The foot of a hollow mast hinges on a lifting frame. You design the hinge's housing inside the mast; we build two a year.

The hinge line runs level across the mast. Counted from the mast's middle along that line, the 5 mm mast walls have their outer faces at -250 and +280 mm. At each end a stub axle enters, carried in a maintenance-free spherical bearing: 75 mm outside, outer ring 28 mm wide, inner ring 35 mm wide on a ball of 66 mm. The further apart the bearings, the better. The foot must also pass through a guide opening 610 mm deep, centred on the mast's middle. If the hoist runs too low, the whole gripper hangs from the hinge and each bearing sees up to 39 kN across its axis. Crane starts push one of them with up to 6.6 kN along it. The mast is welded, so expect distortion.

Two separate bearing housings would each have to be lined up in a thin wall. One tube through both walls keeps the two seats on a common axis.

It is 580 mm long, which leaves 15 mm at each end in the 610 mm opening. The bearings then sit 552 mm apart at their centres.

Hollow bar of S355 is used, 100 mm outside with a 68 mm bore. Each end is bored to 75 mm for a depth of 28 mm, exactly the outer ring. The step left behind it is 3.5 mm high. The outer ring's edge has a 1 mm chamfer, so the step takes the thrust between 68 and 73 mm, on 554 mm², and 6.6 kN presses with about 12 MPa. The 66 mm ball and its wider inner ring have room in the bore. Round the seats 12.5 mm of wall remains.

The bar is sawn first, and its seats are bored to only 73 mm, 27 mm deep. Welding will move it, so the seats are bored in line to their full 75 mm and 28 mm afterwards. The program gives the finished seats.

The part in CadQuery (millimetres):

```python
"""Pivot tube. Has a shouldered seat at each end for a spherical bearing."""

import cadquery as cq

LEAD = 1
PIVOT_TUBE_D, PIVOT_WALL, PIVOT_TUBE_L = 100, 16, 580  # passes through the mast guide
PIVOT_BUSH_D = 75
PIVOT_BUSH_L = 28

bore = PIVOT_TUBE_D - 2 * PIVOT_WALL

result = (
    cq.Workplane("XY")
    .circle(PIVOT_TUBE_D / 2)
    .circle(bore / 2)
    .extrude(PIVOT_TUBE_L / 2, both=True)
    .faces(">Z")
    .workplane(origin=(0, 0, 0))
    .hole(PIVOT_BUSH_D, PIVOT_BUSH_L)
    .faces("<Z")
    .workplane(origin=(0, 0, 0))
    .hole(PIVOT_BUSH_D, PIVOT_BUSH_L)
    .faces("<Z or >Z")
    .edges(cq.selectors.RadiusNthSelector(0))
    .chamfer(LEAD)
)
```
